Engine, alternator, radiator and silencer of an enclosed generator stand on cross-members, which carry their weight to the two side rails. Each cross-member spans 1,310 mm between the rails' webs, sits on a flat steel floor, and bears two tapped pads, 170 mm along the set, 80 mm across it and 20 mm thick, whose tops must lie 122 mm above the floor and whose centres lie 310 to 535 mm from the middle. A pad carries at most 450 kg, or 4.4 kN, leaked liquid and rain must be able to run along the floor from one side of the member to the other, and 1,000 are needed a year.

The pads' height leaves 102 mm between floor and pad, and an inverted channel fills it with little steel. It is laser-cut from 4 mm S235 and folded twice, which needs no press tool. At 200 mm wide it has 184 mm of flat top between the bends, enough for the 170 mm pads. Both legs stand on the floor and are welded to it, and the ends are welded to the webs.

A closed leg would dam the floor from rail to rail. Each leg therefore has two half-round openings, 40 mm wide and 20 mm high, 327.5 mm from the middle. These are the weakest sections: 4.4 kN x 327.5 mm = 1.44 kN m, on about 14,600 mm³, gives 99 MPa. That counts the channel alone; the floor welded under it helps further. Paint follows welding.

The model, in build123d:

```python
"""Bearer."""

from functools import cache
from build123d import *

X, Y, Z = Vector(1, 0, 0), Vector(0, 1, 0), Vector(0, 0, 1)
BOTH = (-1, 1)
CUT = Mode.SUBTRACT
WEB_X = 655
SKID_T = 4
BEARER_W, BEARER_TOP = 200, 330
FLOOR_Z = 228


def discs(d, at=((0, 0),), bore=0):
    with BuildSketch() as sketch, Locations(*at):
        Circle(d / 2)
        if bore:
            Circle(bore / 2, mode=CUT)
    return sketch.sketch


@cache
def section(path, t, r=None):
    """Cross-section of folded sheet: the metal lies left of the path, and each bend has the inner radius r."""
    r = r or t
    points = [Vector(p) for p in path]
    ways = [(b - a).normalized() for a, b in zip(points, points[1:])]
    left = [Z.cross(way) for way in ways]
    mitres = [left[0], *((m + n) / (1 + m.dot(n)) for m, n in zip(left, left[1:])), left[-1]]
    far = [p + m * t for p, m in zip(points, mitres)]
    with BuildSketch() as sketch:
        Polygon(*points, *far[::-1], align=None)
        for p, q, a, b in zip(points[1:], far[1:], ways, ways[1:]):
            outer, inner = (p, q) if a.cross(b).Z > 0 else (q, p)
            fillet(sketch.vertices().sort_by_distance(inner)[0], r)
            fillet(sketch.vertices().sort_by_distance(outer)[0], r + t)
    return sketch.sketch


def prism(sketch, axis, start, end, mode=Mode.ADD):
    """Extrudes a sketch along an axis. Its coordinates are (y, z) along X, (x, z) along Y and (x, y) along Z."""
    plane = Plane.YZ if axis is X else Plane.XZ if axis is Y else Plane.XY
    extrude(Pos(axis * min(start, end)) * plane.location * sketch, amount=abs(end - start), dir=axis, mode=mode)


w = BEARER_W
h = BEARER_TOP - FLOOR_Z
length = 2 * WEB_X

with BuildPart() as part:
    prism(section(((w / 2, 0), (w / 2, h), (-w / 2, h), (-w / 2, 0)), SKID_T), X, -length / 2, length / 2)
    prism(discs(40, [(s * length / 4, 0) for s in BOTH]), Y, -w, w, CUT)  # spills run through

result = part.part
```
